Coolant at 7 bar has to cross from a fixed ring to a turning steel tool disc, at one position only. The disc's flat back has 8 mm inlets that stop in front of this part in turn; between stops it slides over plain steel. The fixed ring has a bore 16 mm in diameter that begins 1 mm behind the disc and is 28 mm deep, with an 8 mm supply hole in its floor. A coil spring, 13 mm outside and 10.6 mm inside, stands on that floor, fits at 13 mm length and pushes with about 18 N. The part must follow the disc as it wears, without leaking round its side. Fine chips are present. 500 a year.

It is the part meant to wear, so it is softer than the disc and cheap to replace: phosphor bronze, turned from bar in one chucking.

The front 16 mm are 15.94 mm in diameter and slide in the bore. A groove with a 12.7 mm root takes a 12 x 2 O-ring, squeezed about 17 percent, which seals the side and still lets the button move. Behind that a 10 mm stem centres the spring, whose seat is the shoulder. The whole is 27 mm long, which leaves 2 mm of travel before the stem meets the bore's floor.

A 6 mm bore runs through and lies inside the disc's 8 mm inlet, so a small error of position does not choke the flow. The coolant itself helps to seal: 7 bar on the 173 mm² behind the face adds up to 120 N to the spring. On the 125 mm² of face that bear round an inlet, that is still only about 1 MPa.

The model, in CadQuery:

```python
"""Coolant button. Sprung against the back of the disc, it feeds the working station only."""

import cadquery as cq

EDGE = 0.5

BUTTON_D = 16
BUTTON_SEAT = 16
BUTTON_L = 27
BUTTON_GROOVE = (12.7, 8, 10.8)  # root diameter, start, end


def cut_groove(body, root, start, end):
    ring = (
        cq.Workplane("XY", origin=(0, 0, start))
        .circle(root / 2 + 10)
        .circle(root / 2)
        .extrude(end - start)
    )
    return body.cut(ring)


part = (
    cq.Workplane("XY")
    .circle((BUTTON_D - 0.06) / 2)
    .extrude(BUTTON_SEAT)
    .faces("<Z or >Z")
    .edges()
    .chamfer(EDGE)
    .faces(">Z")
    .workplane(origin=(0, 0, 0))
    .circle(10 / 2)
    .extrude(BUTTON_L - BUTTON_SEAT)
    .faces(">Z")
    .edges()
    .chamfer(EDGE)
    .faces(">Z")
    .workplane(origin=(0, 0, 0))
    .hole(6)
)

result = cut_groove(part, *BUTTON_GROOVE)
```
